The back end of a 98 mm wide servo motor holds the rear bearing and brake and brings out the wiring. Datum: the face against the motor housing, whose bore is 82 mm H7 with four M4 threads on a 65 mm square. The windings end 22 mm above the datum.

The 6203 bearing (17 x 40 x 12) sits from 0 to +12 and must float along its axis on a wave washer 1.9 mm high. Below hangs the brake: 64 mm across, 35 long, flange at -8, three M4 x 45 screws on a 54 mm circle. An encoder follows it, under a cover that closes the end at -57 with four M3 screws at x = ±10, y = ±43.

Two connectors with 28 mm square flanges, 14 mm plugs reaching 6 mm inward and M2.5 screws on a 22.6 mm square go side by side on one flat. Winding leads pass from above, and an earth screw is needed. 400 a year.

Register and bearing seat decide how the rotor runs, so both are turned in one chucking, in 6061; outline, connector seats and screw holes are milled.

The register is 81.94 mm across and 3 mm high. Inside it a 48 mm hub rises to +12 round the bearing, 10 mm clear of the windings. The 40 mm seat runs on to -1.9, where a ledge bored 31 mm carries the wave washer.

The wall behind is 8 mm, 11 with the register, so each brake screw gets 10 mm of thread. Two 7 mm holes pass the leads, and a tapped M4 hole takes the earth screw.

The brake's room is 76 mm across, which leaves 6 mm all round for leads to run past. The connectors' side is 57 mm wide, about 55 mm of it flat, so the two 28 mm flanges, with their centres 28.5 mm apart, just reach onto the rounded edges. The long M4 screws to the motor housing are sunk 19 mm from the back, so 38 mm is clamped.

The part in build123d (millimetres):

```python
"""Rear housing."""

import math
from build123d import *

EDGE = 0.5  # lead-in on turned corners
CLEARANCE = {2.5: 2.9, 3: 3.4, 4: 4.5, 5: 5.5, 6: 6.6, 8: 9}
TAP_DRILL = {2.5: 2.05, 3: 2.5, 4: 3.3, 5: 4.2, 6: 5, 8: 6.8}
COUNTERBORE = {3: 6.5, 4: 8, 5: 10, 6: 11, 8: 14}
PITCH = {2.5: 0.45, 3: 0.5, 4: 0.7, 5: 0.8, 6: 1, 8: 1.25}
MOTOR_W = 98
REAR_L, REAR_SIDE_W, REAR_FRONT_W, REAR_ROUND = 57, 57, 40, 2
COVER_SCREW_X = 10
COVER_SCREW_Y = 43
COVER_THREAD = 8
REGISTER_D = 82
REGISTER_L = 3
REGISTER_PLAY = 0.06
TIE_SQUARE = 65
REAR_TIE_GRIP = 38
REAR_BEARING = (17, 40, 12)
REAR_HUB_D, REAR_HUB_L, REAR_HOLE, REAR_WALL, BRAKE_ROOM_D, WAVE_H = 48, 12, 31, 8, 76, 1.9
BRAKE_CIRCLE = 54
BRAKE_ANGLES, LEAD_R, LEAD_HOLE, LEAD_ANGLE = (60, 180, 300), 34, 7, 38
EARTH_R = 31.5
EARTH_ANGLE = -110
CONNECTOR_Y = 14.25
CONNECTOR_DOWN = 41
FOOT_SQUARE = 22.6
FOOT_THREAD = 7
CONNECTOR_HOLE = 18
REAR_HUB = [REAR_HUB_L, (REAR_HUB_D, REGISTER_L), (REGISTER_D - REGISTER_PLAY, 0)]
REAR_BORE = [REAR_HUB_L, (REAR_BEARING[1], -WAVE_H), (REAR_HOLE, -REAR_WALL, 0.3), (BRAKE_ROOM_D, -REAR_L)]
DOWN = (Align.CENTER, Align.CENTER, Align.MAX)


def polar(radius, angle):
    return radius * math.cos(math.radians(angle)), radius * math.sin(math.radians(angle))


def square(side, x=0):
    return [(x + i * side / 2, j * side / 2) for i, j in ((1, 1), (-1, 1), (-1, -1), (1, -1))]


def mirrored(quarter):
    """A whole outline, anticlockwise, from its corners (x, y, radius) in the first quadrant."""
    half = quarter + [(-x, y, r) for x, y, r in reversed(quarter)]
    return half + [(-x, -y, r) for x, y, r in half]


def outline(corners, plane=Plane.XY):
    """The face within corners (x, y, radius)."""
    with BuildSketch(mode=Mode.PRIVATE) as sketch:
        with BuildLine():
            Polyline([c[:2] for c in corners], close=True)
        make_face()
        for x, y, radius in corners:
            if radius:
                fillet(sketch.vertices().sort_by_distance((x, y, 0))[0], radius)
    face = sketch.face()
    return plane * (face if face.normal_at().Z > 0 else -face)


def contour(steps, inside=False):
    """The corners (radius, z, rounding) of a turned shape from the top down, with a lead-in on each corner that stands out."""
    out = -1 if inside else 1
    corners, top = [], steps[0]
    rows = [(*step, *(EDGE, 0)[len(step) - 2:]) for step in steps[1:]]
    for k, (d, bottom, edge, root) in enumerate(rows):
        for z, way, other in ((top, -1, k - 1), (bottom, 1, k + 1)):
            if 0 <= other < len(rows) and out * (rows[other][0] - d) > 0:
                corners.append((d / 2, z, root))
            else:
                corners += [(d / 2 - out * edge, z, 0), (d / 2, z + way * edge, 0)][::-way]
        top = bottom
    return corners


def turned(steps, inside=False):
    """Half section of a turned outside, or of the room in a bore."""
    return outline([(0, steps[0], 0), *contour(steps, inside), (0, steps[-1][1], 0)], Plane.XZ)


def standing(steps, foot):
    """Half section of a spigot or pilot; its end at foot stands on a face and has no lead-in."""
    corners = [c for c in contour(steps) if c[1] != foot]
    d = steps[1][0] if foot == steps[0] else steps[-1][0]
    corners = [(d / 2, foot, 0), *corners[1:]] if foot == steps[0] else [*corners[:-1], (d / 2, foot, 0)]
    return outline([(0, steps[0], 0), *corners, (0, steps[-1][1], 0)], Plane.XZ)


def drill_depth(d, thread):
    return thread + 3 * PITCH[d]


def drilled(d, depth, thread_d=0, thread=0):
    """Half section of a blind hole below z = 0 with the drill's point, tapped to the depth thread."""
    mouth = [(thread_d / 2, 0, 0), (thread_d / 2, -thread, 0), (d / 2, -thread, 0)] if thread else [(d / 2, 0, 0)]
    return outline([(0, 0, 0), *mouth, (d / 2, -depth, 0), (0, -depth - 0.18 * d, 0)], Plane.XZ)


def blind_hole(d, depth, thread_d=0, thread=0):
    with BuildPart(mode=Mode.PRIVATE) as hole:
        revolve(drilled(d, depth, thread_d, thread), Axis.Z)
    return hole.part


def tapped_hole(d, thread):
    return blind_hole(TAP_DRILL[d], drill_depth(d, thread), d, thread)


def from_below(points, z):
    return [Location((x, y, z), (180, 0, 0)) for x, y in points]


def radial(angle, radius, z):
    """A place whose z axis points outward."""
    return Rot(0, 0, angle) * Pos(radius, 0, z) * Rot(0, 90, 0)


REAR_OUTLINE = mirrored([(MOTOR_W / 2, REAR_SIDE_W / 2, REAR_ROUND), (REAR_FRONT_W / 2, MOTOR_W / 2, REAR_ROUND)])
COVER_SCREWS = [(i * COVER_SCREW_X, j * COVER_SCREW_Y) for i in (-1, 1) for j in (-1, 1)]
BRAKE_SCREWS = [polar(BRAKE_CIRCLE / 2, a) for a in BRAKE_ANGLES]
FOOT_SCREWS = [(z, y + side * CONNECTOR_Y) for side in (-1, 1) for z, y in square(FOOT_SQUARE)]  # along the motor and across it
LEAD_HOLES = [polar(LEAD_R, side * LEAD_ANGLE) for side in (-1, 1)]

with BuildPart() as rear:
    extrude(outline(REAR_OUTLINE), -REAR_L)
    revolve(standing(REAR_HUB, 0), Axis.Z)
    revolve(turned(REAR_BORE, inside=True), Axis.Z, mode=Mode.SUBTRACT)
    with Locations(*from_below(square(TIE_SQUARE), -REAR_L)):
        CounterBoreHole(CLEARANCE[4] / 2, COUNTERBORE[4] / 2, REAR_L - REAR_TIE_GRIP)
    with Locations(*from_below(COVER_SCREWS, -REAR_L)):
        add(tapped_hole(3, COVER_THREAD), mode=Mode.SUBTRACT)
    with Locations((0, 0, REGISTER_L)):
        with Locations(*BRAKE_SCREWS, polar(EARTH_R, EARTH_ANGLE)):
            Hole(2, REGISTER_L + REAR_WALL)
        with Locations(*LEAD_HOLES):
            Hole(LEAD_HOLE / 2, REGISTER_L + REAR_WALL)
    with Locations(*[Pos(0, side * CONNECTOR_Y) * radial(0, MOTOR_W / 2, -CONNECTOR_DOWN) for side in (-1, 1)]):
        Cylinder(CONNECTOR_HOLE / 2, MOTOR_W / 4, align=DOWN, mode=Mode.SUBTRACT)
    with Locations(*[Pos(0, y) * radial(0, MOTOR_W / 2, z - CONNECTOR_DOWN) for z, y in FOOT_SCREWS]):
        add(tapped_hole(2.5, FOOT_THREAD), mode=Mode.SUBTRACT)

result = rear.part
```
